This housing holds the traction motor of a steered wheel: 4.3 N m, 12 N m peak, 120 a year. Lengths are from the mounting face of the wheel's leg, away from the wheel.
- Leg: bore 100 mm; six M8 screws on a 150 mm circle pass through housing and leg.
- Shaft seal 17 × 30 × 7, in front of the bearing; reducer grease lies beyond it.
- Front bearing 20 × 42 × 12, from 2 to 14.
- Stator 115 mm in diameter, from 32 to 57, glued in. Its end turns are 109.4 mm in diameter and 6.5 mm long. Air gap to the rotor: 0.6 mm.
- End shield at 70: spigot 115 mm, four M4 screws on a 124.5 mm circle.
- Terminal box on the side: foot 56 × 50 mm, four M4 screws on 34 × 40 mm. Three winding leads come out in front of the end turns. The box's floor has a 12 mm hole for them, 22 mm from the middle of the four screws toward the wheel and 9 mm above it.

The stator's heat must get out through the housing.

With an air gap of 0.6 mm, stator and bearing must be concentric. Their bores and the seal's seat are therefore turned in one chucking, all from the rear. The bores step down from 115 to 111.4, 42 and 30 mm, so one setting reaches them all.

I choose 6061-T6 because it carries the stator's heat away well and cuts quickly. The body is 134 mm in diameter, which leaves 9.5 mm of wall round the stator and room for the shield's M4 threads in the rim.

At the front, a 168 mm flange, 12 mm thick, takes the six M8 screws, and a 6 mm spigot centres the motor in the leg.

The terminal box needs a flat. Milled 62 mm from the axis, it is about 51 mm wide, enough for the foot. The box's screws sit 20 mm off centre, where the round bore leaves 8 to 10 mm for thread. A 12 mm hole opens into the space before the end turns for the leads.

CAD program (CadQuery, mm):

```python
"""Motor housing. z runs along the axle from the middle of the wheel; the leg's mounting face is z = 65."""

import cadquery as cq

SLIP_FIT = 0.04
LEG_Y = 45
LEG_T = 20
LEG_BORE = 100
LEG_PCD = 150
PILOT_L = 6
MOTOR_Y = LEG_Y + LEG_T
MOTOR_FLANGE_D, MOTOR_FLANGE_T, MOTOR_D, MOTOR_END = 168, 12, 134, 135
STATOR_D = 115
STATOR_Y = 97
WINDING_ROOM = 111.4
FRONT_BEARING, FRONT_BEARING_Y = (20, 42, 12), 67  # 6004
SEAL = (17, 30)
TERMINAL_Y = 119
TERMINAL_FLAT = 62
TERMINAL_FIXING = (34, 40, -9)
TERMINAL_WAY = 12
TERMINAL_WAY_AT = (-31, 9)
SHIELD_PCD = 124.5
SHIELD_THREAD = 14
PITCH = {3: 0.5, 4: 0.7, 5: 0.8, 6: 1.0, 8: 1.25, 10: 1.5, 12: 1.75, 16: 2.0}
TAP_DRILL = {3: 2.5, 4: 3.3, 5: 4.2, 6: 5.0, 8: 6.8, 10: 8.5, 12: 10.2, 16: 14.0}
CLEAR = {3: 3.4, 4: 4.5, 5: 5.5, 6: 6.6, 8: 9, 10: 11, 12: 13.5}  # ISO 273 medium
EDGE = 0.5  # chamfer on every outer corner of a step

TERMINAL_AT = cq.Workplane(cq.Plane(origin=(-TERMINAL_FLAT, 0, TERMINAL_Y), xDir=(0, 0, 1), normal=(-1, 0, 0)))
FLAT_FROM, FLAT_WALL = MOTOR_Y + MOTOR_FLANGE_T + 1, 11  # where the flat begins, and how deep its holes are cut: right through the wall

front, flange, wall = MOTOR_Y - PILOT_L, MOTOR_Y + MOTOR_FLANGE_T, FRONT_BEARING_Y + FRONT_BEARING[2]
pilot_r, flange_r, motor_r = (LEG_BORE - SLIP_FIT) / 2, MOTOR_FLANGE_D / 2, MOTOR_D / 2
seal_r, bearing_r, winding_r, stator_r = SEAL[1] / 2, FRONT_BEARING[1] / 2, WINDING_ROOM / 2, (STATOR_D + 0.05) / 2

# Radius and height of each corner of the half section
section = [
    # outside, upward
    (pilot_r - EDGE, front),
    (pilot_r, front + EDGE),
    (pilot_r, MOTOR_Y),
    (flange_r - EDGE, MOTOR_Y),
    (flange_r, MOTOR_Y + EDGE),
    (flange_r, flange - EDGE),
    (flange_r - EDGE, flange),
    (motor_r, flange),
    (motor_r, MOTOR_END - EDGE),
    (motor_r - EDGE, MOTOR_END),
    # inside, downward
    (stator_r + EDGE, MOTOR_END),
    (stator_r, MOTOR_END - EDGE),
    (stator_r, STATOR_Y),
    (winding_r + EDGE, STATOR_Y),
    (winding_r, STATOR_Y - EDGE),
    (winding_r, wall),
    (bearing_r + EDGE, wall),
    (bearing_r, wall - EDGE),
    (bearing_r, FRONT_BEARING_Y),
    (seal_r + EDGE, FRONT_BEARING_Y),
    (seal_r, FRONT_BEARING_Y - EDGE),
    (seal_r, front + EDGE),
    (seal_r + EDGE, front),
]
housing = cq.Workplane("XZ").polyline(section).close().revolve(360, (0, 0, 0), (0, 1, 0))

housing = (
    housing.copyWorkplane(cq.Workplane("XY", origin=(0, 0, flange)))
    .polarArray(LEG_PCD / 2, 30, 360, 6)
    .circle(CLEAR[8] / 2)
    .cutBlind(-MOTOR_FLANGE_T)
)

# Blind M4 threads for the shield; the core hole goes three pitches further
for d, depth in ((4, SHIELD_THREAD), (TAP_DRILL[4], SHIELD_THREAD + 3 * PITCH[4])):
    housing = (
        housing.copyWorkplane(cq.Workplane("XY", origin=(0, 0, MOTOR_END)))
        .polarArray(SHIELD_PCD / 2, 45, 360, 4)
        .circle(d / 2)
        .cutBlind(-depth)
    )

# seat of the terminal box
housing = housing.cut(
    cq.Workplane("XY")
    .box(MOTOR_D - TERMINAL_FLAT, MOTOR_D, MOTOR_END - FLAT_FROM, centered=(False, True, False))
    .translate((-MOTOR_D, 0, FLAT_FROM))
)
housing = (
    housing.copyWorkplane(TERMINAL_AT)
    .pushPoints([TERMINAL_WAY_AT])
    .circle(TERMINAL_WAY / 2)
    .cutBlind(-FLAT_WALL)
)
housing = (
    housing.copyWorkplane(TERMINAL_AT)
    .center(TERMINAL_FIXING[2], 0)
    .rarray(TERMINAL_FIXING[0], TERMINAL_FIXING[1], 2, 2)
    .circle(4 / 2)  # M4
    .cutBlind(-FLAT_WALL)
)

result = housing
```
